People lift and close a bin shed's lid by this handle, with one hand, bare or gloved. It stands on top of the lid, 60 mm behind the front edge, on 0.5 mm sheet backed by a 1.5 mm plate, and is held from below so that no fixing shows. The normal pull is 18 N; a jerk against the open lid's stop may reach 90 N. It is the piece that the buyer touches most, it stays out in all weathers, and 3,000 are wanted each year.

A U of 8 mm 304 stainless rod gives a round grip with no edges. It is polished, as it is handled and seen every day.

The legs are 96 mm apart between centres, which leaves 88 mm for four fingers. The grip's centre is 31 mm above the lid, so there are 27 mm under it for a glove.

Each leg is drilled 9 mm deep and tapped M4 from below. An 8 mm screw passes 2 mm of plate and sheet and has 6 mm of thread. The rod leaves 2 mm of metal around that thread.

The bends have a centreline radius of 12 mm, one and a half times the rod, and leave 19 mm of straight leg for the tapped hole.

Strength is no issue: a 90 N jerk at mid-grip, taken as a simple beam, gives 90 × 96 / 4 = 2,160 Nmm, or 43 MPa.

The model, in FreeCAD:

```python
"""Handle."""

import math

import FreeCAD as App
import Part
from FreeCAD import Vector

HANDLE_D = 8
HANDLE_SPAN = 96
HANDLE_H = 31
HANDLE_R = 12
HANDLE_TAP = 9
SIDES = (-1, 1)

x = HANDLE_SPAN / 2
bend_x = x - HANDLE_R
bend_z = HANDLE_H - HANDLE_R
mid = HANDLE_R * math.sqrt(0.5)

path = Part.Wire([
    Part.LineSegment(Vector(-x, 0, 0), Vector(-x, 0, bend_z)).toShape(),
    Part.Arc(
        Vector(-x, 0, bend_z),
        Vector(-bend_x - mid, 0, bend_z + mid),
        Vector(-bend_x, 0, HANDLE_H),
    ).toShape(),
    Part.LineSegment(Vector(-bend_x, 0, HANDLE_H), Vector(bend_x, 0, HANDLE_H)).toShape(),
    Part.Arc(
        Vector(bend_x, 0, HANDLE_H),
        Vector(bend_x + mid, 0, bend_z + mid),
        Vector(x, 0, bend_z),
    ).toShape(),
    Part.LineSegment(Vector(x, 0, bend_z), Vector(x, 0, 0)).toShape(),
])
profile = Part.Wire([Part.makeCircle(HANDLE_D / 2, Vector(-x, 0, 0))])
handle = path.makePipeShell([profile], True, False)

taps = [
    Part.makeCylinder(4 / 2, HANDLE_TAP, Vector(s * x, 0, 0))  # M4
    for s in SIDES
]

result = handle.cut(taps)
Part.show(result)
```
